The floor, front and rear of an incubator's chamber must hold spills from broken flasks and lead them to a drain of 7 mm bore, 26 mm in front of the rear wall. They fit between flat side walls 820 mm apart and under a sloping rim; from the middle of the rear wall's foot, the chamber is 614 mm deep, and the rim is 510 mm up at the rear and 402 mm in front. A drive lifts out through a 470 mm square opening in the deck below, centred 50 mm to the user's right and 294 mm forwards; in use, a sealed cover closes the chamber's floor above it. The rear wall carries a 1.2 kg cooling unit, with two 10 mm pipes and a fan lead, and a heater and two sensors on 12 mm threaded necks, 362 mm up; two M4 screws tie it to an electrical tray behind. The chamber runs at 4 to 60 °C and is wiped with water and 70% ethanol; 300 are needed a year.

One sheet forms rear wall, floor and front wall. The long corner at the rear, where liquid collects, and the one in front are then bends instead of welds, and their 12 mm inside radius lets a cloth reach into them.

It is 1.2 mm stainless steel, which stands the ethanol without a coating and can be welded tight to the side walls and rim. All openings are laser-cut while the sheet is flat.

The floor falls 1 degree to the rear, 10.7 mm over its depth. The drain hole lies on the flat, beyond the rear bend, so that its spigot can be welded square to the floor.

The floor has a 470 mm square opening in line with the deck's, for the drive. Bars welded round it carry the sealed cover, which keeps spills in. In the rear wall, 12.3 mm holes take the heater's and sensors' necks, and 14 mm holes leave 2 mm round each pipe for sealing; a third takes the fan lead's grommet. Smaller holes pass the screws of the cooling unit and the electrical tray.

CAD program (OpenSCAD, mm):

```openscad
// Liner. The middle of the rear wall's foot is at [0, -274, 278.2]; x runs to the user's left, y forwards and z up.

$fn = 96;

eps = 0.01;

function grid(us, vs, centre = [0, 0]) = [for (v = vs, u = us) centre + [u, v]];
function corners(u, v, centre = [0, 0]) = grid([-u, u], [-v, v], centre);
function row(count, pitch) = [for (k = [0 : count - 1]) (k - (count - 1) / 2) * pitch];

DRAIN = [0, -248];
DRAIN_BORE = 7;
CAB_D = 760;
DECK_Z = 255;
DECK_T = 2;
TOP_Z = 807;
SLOPE = 10;
DECK_TOP = DECK_Z + DECK_T;
REAR_Y = -CAB_D / 2;
CLEAR = 4.8;
LINER_X = 410;
LINER_BACK = -274;
LINER_FRONT = 340;
LINER_T = 1.2;
LINER_R = 12;
FOAM = 20;
FLOOR_Z = DECK_TOP + FOAM + LINER_T;
FALL = 1;  // degrees; the floor falls to the rear, where the drain is
HATCH = 470;
HATCH_AT = [-50, 20];
HEATER_AT = [-200, 640];
HEATER_LEGS = grid([-30, 30], [0]);
PROBE_AT = [-365, 640];
BULB_AT = [-320, 640];
COIL_PITCH = 40;
COIL_X = 120;
COIL_Z = row(4, COIL_PITCH);
EVAPORATOR = [260, 500];  // x, z
COLD_OUT = EVAPORATOR + [-COIL_X, COIL_Z[3]];
COLD_IN = EVAPORATOR + [-COIL_X, COIL_Z[0]];
FAN_LEAD_AT = [350, 600];
LIP_SCREWS = corners(86, 35, EVAPORATOR);
TRAY_SPACERS = grid([-380, 95], [560]);
GROMMET_HOLE = 14;
BUSH_HOLE = 12.3;

function top_at(y) = TOP_Z - (y - REAR_Y) * tan(SLOPE);
function floor_at(y) = FLOOR_Z + (y - LINER_BACK) * tan(FALL);

WALL_GROMMETS = [COLD_IN, COLD_OUT, FAN_LEAD_AT];
WALL_BUSHES = concat([for (p = HEATER_LEGS) HEATER_AT + p], [PROBE_AT, BULB_AT]);

back = LINER_BACK - LINER_T / 2;
front = LINER_FRONT + LINER_T / 2;

module holes(d, points, reach = 10) {
    for (p = points)
        translate(p) cylinder(d = d, h = 2 * reach, center = true);
}

module windows(size, points, r = 2, reach = 10) {
    for (p = points)
        translate(p)
            linear_extrude(2 * reach, center = true)
                offset(r = r) square([size[0] - 2 * r, size[1] - 2 * r], center = true);
}

// Frame of the sloping floor
module on_floor() {
    translate([0, LINER_BACK, FLOOR_Z])
        rotate([FALL, 0, 0])
            translate([0, -LINER_BACK, 0])
                children();
}

// Frame of the back wall: x across, y up
module on_wall() {
    translate([0, back, 0]) rotate([90, 0, 0]) children();
}

// The space inside the bend centres, closed well above the walls
module core() {
    offset(delta = -(LINER_R + LINER_T / 2))
        polygon([
            [back, floor_at(back) - LINER_T / 2],
            [front, floor_at(front) - LINER_T / 2],
            [front, TOP_Z + 100],
            [back, TOP_Z + 100]
        ]);
}

// The section of the bent sheet, with inside radius LINER_R
module section() {
    intersection() {
        difference() {
            offset(r = LINER_R + LINER_T) core();
            offset(r = LINER_R) core();
        }
        // wall tops
        polygon([
            [back - LINER_T, 0],
            [front + LINER_T, 0],
            [front + LINER_T, top_at(LINER_FRONT + LINER_T)],
            [0, top_at(LINER_FRONT + LINER_T)],
            [0, top_at(LINER_BACK)],
            [back - LINER_T, top_at(LINER_BACK)]
        ]);
    }
}

difference() {
    rotate([90, 0, 90])
        linear_extrude(2 * LINER_X, center = true)
            section();

    on_floor() {
        windows([HATCH, HATCH], [HATCH_AT]);
        holes(DRAIN_BORE, [DRAIN]);
    }
    on_wall() {
        holes(GROMMET_HOLE, WALL_GROMMETS);
        holes(BUSH_HOLE, WALL_BUSHES);
        holes(CLEAR, concat(LIP_SCREWS, TRAY_SPACERS));
    }
}
```
